- Anchors column holders and a sensor box in the dovetail grooves of an instrument. Users move the holders, so the anchor must go in at any point along a groove, through its mouth.
- Groove, from the outer face: mouth 12 mm wide, 5 mm deep, floor 17.8 mm wide, both flanks at 30 degrees to the depth.
- An M4 screw comes in square to the face, on the groove's middle line, and reaches at most 4.8 mm deep. Only the screw can be reached once the anchor is in; it must not spin along as the screw is tightened.
- Load: screws tightened to 1 Nm, which pull with about 1 / (0.2 x 0.004) = 1,250 N.
- Fume hood air, 15 to 32 °C.
- 3,200 a year.

The anchor has to be narrower than 12 mm on its way in and wider once inside. A dovetail bar sawn askew does both.

I extrude the bar in aluminium, 12.3 mm wide at the front and 17.4 mm at the back, and saw it at 40 degrees into pieces 11.5 mm long. Between the sawn faces a piece measures 11.5 x cos 40° = 8.8 mm, so it drops through the mouth. The tightening screw then turns it 50 degrees clockwise until its flanks meet the groove's, and there it stops.

At 4.4 mm thick it lies 0.3 mm under the mouth and can sink 0.3 mm to the floor, which gives it the play to turn. The thickness also holds six turns of M4 thread, cut right through.

At 1,250 N each flank presses with 1,250 N on about 58 mm², or 22 MPa, which is little for this alloy.

The part in OpenSCAD (millimetres):

```openscad
// Rail nut.

$fn = 96;

GROOVE_W = 12;
GROOVE_D = 5;

RAIL_NUT_L = 11.5;
RAIL_NUT_MITRE = 40;

// Corners (depth, height) of a 60 degree groove, from below.
function dovetail(middle, depth = GROOVE_D, start = 0) =
    let (half = [for (d = [start, depth]) GROOVE_W / 2 + d * tan(30)])
    [
        [start, middle - half[0]],
        [depth, middle - half[1]],
        [depth, middle + half[1]],
        [start, middle + half[0]]
    ];

RAIL_NUT_SECTION = [for (p = dovetail(0, GROOVE_D - 0.3, 0.3)) [-p[0], p[1]]];

half = RAIL_NUT_L / 2;
lean = 10 * tan(RAIL_NUT_MITRE);

difference() {
    intersection() {
        rotate([90, 0, 0])
            linear_extrude(height = 40, center = true)
                polygon(RAIL_NUT_SECTION);

        // Mitred ends
        translate([-GROOVE_D, 0, 0])
            rotate([90, 0, 90])
                linear_extrude(height = GROOVE_D)
                    polygon([
                        [lean - half, -10],
                        [lean + half, -10],
                        [half - lean, 10],
                        [-half - lean, 10]
                    ]);
    }

    // Screw hole
    translate([-GROOVE_D, 0, 0])
        rotate([0, 90, 0])
            cylinder(d = 4, h = GROOVE_D);
}
```
